We need the hub that carries a bought hollow rubber tyre on a small gear motor. The car has two and we build one car a year.

All distances run outward from the gearbox's face. The plastic shaft is 5.4 mm in diameter with two flats 3.7 apart, stands out 9, and has a pilot hole in its end for a 2.2 x 6.5 tapping screw with a 4.2 head. A bearing collar round it stands out 0.8. Motor screw heads reach 5.4 out, at a radius of 19 to 25.

The tyre is 65 x 26 for a 48 mm rim, its middle plane at 20.5. Its beads flare at 45° to 51 mm at both edges. Each wheel carries about 4 N and sees 0.06 N m when the motor stalls. Indoor floors.

Two hubs don't pay for a mould, so I print them in PETG, outer face down, with the shaft's bore upright and open. The rim is 48 mm with a 1.6 wall. Its 51 mm flanges rise at 45° to match the beads, and the outer one stands 1 proud of the tyre.

The rim starts 7.5 from the gearbox, 2.1 clear of the screw heads. The shaft ends far short of the spokes, so a 10 mm boss runs inward to 1.5 from the gearbox and grips 7.5 of shaft. Its bore has 0.2 of play. At stall each half-flat carries about 23 N, under 2 MPa on average.

The screw's head seats on a 2 mm web at the shaft's end, down a 5.5 mm well. Five spokes, 3 thick, taper from 13 to 5. They lie 2 behind the outer face, so they print on support. So must the web, which roofs the well as it prints; a 2 mm rod through the screw's hole pushes that support out.

CAD program (OpenSCAD, mm):

```openscad
// Wheel hub. z is the axle and points outward; z = 0 is the tyre's middle plane, 20.5 from the gearbox's face.

$fn = 96;
eps = 0.01;

TYRE_W = 26;
TRACK = 131;
RIM_D = 48;
RIM_WALL = 1.6;
FLANGE_D = 51;
FLANGE_T = 1;
FLANGE_PROUD = 1;  // the outer flange stands proud of the tyre
SPOKES = 5;
SPOKE_ROOT = 13;
SPOKE_TIP = 5;
SPOKE_T = 3;
SPOKE_SUNK = 2;
NAVE_D = 20;
NAVE_CONE = 6;
NAVE_DISH_D = 11;
NAVE_DISH = 1.5;
BOSS_D = 10;
BOSS_WEB = 2;
BOSS_GAP = 1.5;
BOSS_PLAY = 0.2;
BOSS_CHAMFER = 0.5;
HUB_SCREW_HOLE = 2.6;
HUB_SCREW_WELL = 5.5;
SHAFT_D = 5.4;
SHAFT_FLAT = 3.7;
SHAFT_OUT = 9;
MOTOR_X = 45;  // the gearbox's outer face, from the car's middle

half = TYRE_W / 2;
seat = RIM_D / 2;
bore = RIM_D / 2 - RIM_WALL;
lip = half - FLANGE_T - (FLANGE_D - RIM_D) / 2;
face = half + FLANGE_PROUD - SPOKE_SUNK;
boss_end = MOTOR_X + BOSS_GAP - TRACK / 2;
shaft_end = MOTOR_X + SHAFT_OUT - TRACK / 2;

// rim; its flanges rise at 45 degrees
module rim() {
    rotate_extrude()
        polygon([
            [bore, -half], [FLANGE_D / 2, -half], [FLANGE_D / 2, FLANGE_T - half], [seat, -lip],
            [seat, lip], [FLANGE_D / 2, half - FLANGE_T],
            [FLANGE_D / 2, half + FLANGE_PROUD], [bore, half + FLANGE_PROUD]
        ]);
}

module spokes() {
    translate([0, 0, face - SPOKE_T])
        linear_extrude(SPOKE_T) {
            circle(d = NAVE_D);
            for (i = [0 : SPOKES - 1])
                rotate(90 + i * 360 / SPOKES)
                    polygon([
                        [0, -SPOKE_ROOT / 2], [NAVE_D / 3, -SPOKE_ROOT / 2],
                        [bore + RIM_WALL / 2, -SPOKE_TIP / 2], [bore + RIM_WALL / 2, SPOKE_TIP / 2],
                        [NAVE_D / 3, SPOKE_ROOT / 2], [0, SPOKE_ROOT / 2]
                    ]);
        }
}

// boss, widening into the nave behind the spokes
module boss() {
    rotate_extrude()
        polygon([
            [0, boss_end], [BOSS_D / 2, boss_end],
            [BOSS_D / 2, face - SPOKE_T - NAVE_CONE], [NAVE_D / 2 - 1, face - SPOKE_T],
            [NAVE_D / 2 - 1, face], [0, face]
        ]);
}

// TT motor shaft: 5.4 with two flats
module shaft_socket() {
    r = (SHAFT_D + BOSS_PLAY) / 2;
    flat = (SHAFT_FLAT + BOSS_PLAY) / 2;
    flare = BOSS_CHAMFER + eps;

    translate([0, 0, boss_end - eps])
        linear_extrude(shaft_end - boss_end + eps)
            intersection() {
                circle(r);
                square([SHAFT_D + 1, 2 * flat], center = true);
            }

    // chamfered mouth
    translate([0, 0, boss_end - eps])
        intersection() {
            cylinder(h = flare, r1 = r + flare, r2 = r);
            rotate([90, 0, 90])
                linear_extrude(2 * SHAFT_D, center = true)
                    polygon([[-flat - flare, 0], [flat + flare, 0], [flat, flare], [-flat, flare]]);
        }
}

module screw_hole() {
    well_end = shaft_end + BOSS_WEB;

    translate([0, 0, shaft_end - eps])
        cylinder(h = face - shaft_end + 2 * eps, d = HUB_SCREW_HOLE);
    translate([0, 0, well_end])
        cylinder(h = face - well_end + eps, d = HUB_SCREW_WELL);
}

module nave_dish() {
    translate([0, 0, face - NAVE_DISH])
        cylinder(h = NAVE_DISH + eps, r1 = NAVE_DISH_D / 2 - NAVE_DISH, r2 = NAVE_DISH_D / 2 + eps);
}

difference() {
    union() {
        rim();
        spokes();
        boss();
    }
    shaft_socket();
    screw_hole();
    nave_dish();
}
```
